In a screwdriving fixture the ends of a plastic nest stand 8 mm above an aluminium plate, and this part supports one end. Taken from the plate's centre, the space runs from 35.5 mm, where the nest's own foot ends, to the plate's edge at 88 mm, and 54 mm to each side. Two M4 screws pass from the nest into the plate at 72 mm, 32 mm to each side. A screwdriver presses down with up to 77 N. The fixture stands indoors and sees no heat. 800 are needed a year.

The pad works purely in compression: 77 N on 90 x 50 mm is under 0.02 MPa. What counts is an even thickness, so that the nest lies flat on its foot and on both pads.

Phenolic laminate suits this. It comes as flat sheet, doesn't creep under the screws' clamping as a soft plastic would, and needs no coating. It is milled to 90 x 50 x 8 mm with 2 mm corners.

Placed from 36 to 86 mm, it keeps 0.5 mm from the nest's foot and 2 mm from the plate's edge. Two 4.5 mm holes clear the M4 screws. They lie 11 mm off the pad's middle, toward the outer end. Turned half round, the same pad serves the other end of the nest.

CAD program (FreeCAD, mm):

```python
"""Nest pad. The origin is the middle of its underside, 61 mm from the plate's centre; y runs toward the outer end."""

import FreeCAD as App
import Part
from FreeCAD import Vector

PAD_W, PAD_L, PAD_T, PAD_Y = 90, 50, 8, 61
NEST_SCREW_X = 32
NEST_SCREW_Y = 72
CLEAR = {3: 3.4, 4: 4.5, 5: 5.5, 6: 6.6}
UP = Vector(0, 0, 1)
SIDES = (-1, 1)


def bore(shape, points, way, d, depth):
    """Flat-bottomed holes into a face that looks along way."""
    return shape.cut([Part.makeCylinder(d / 2, depth, p, -way) for p in points])


pad = Part.makeBox(PAD_W, PAD_L, PAD_T, Vector(-PAD_W / 2, -PAD_L / 2, 0))
corners = [e for e in pad.Edges if abs(e.CenterOfMass.z - PAD_T / 2) < 1e-6]
pad = pad.makeFillet(2, corners)
pad = bore(pad, [Vector(s * NEST_SCREW_X, NEST_SCREW_Y - PAD_Y, PAD_T) for s in SIDES], UP, CLEAR[4], PAD_T)

result = pad
Part.show(result)
```
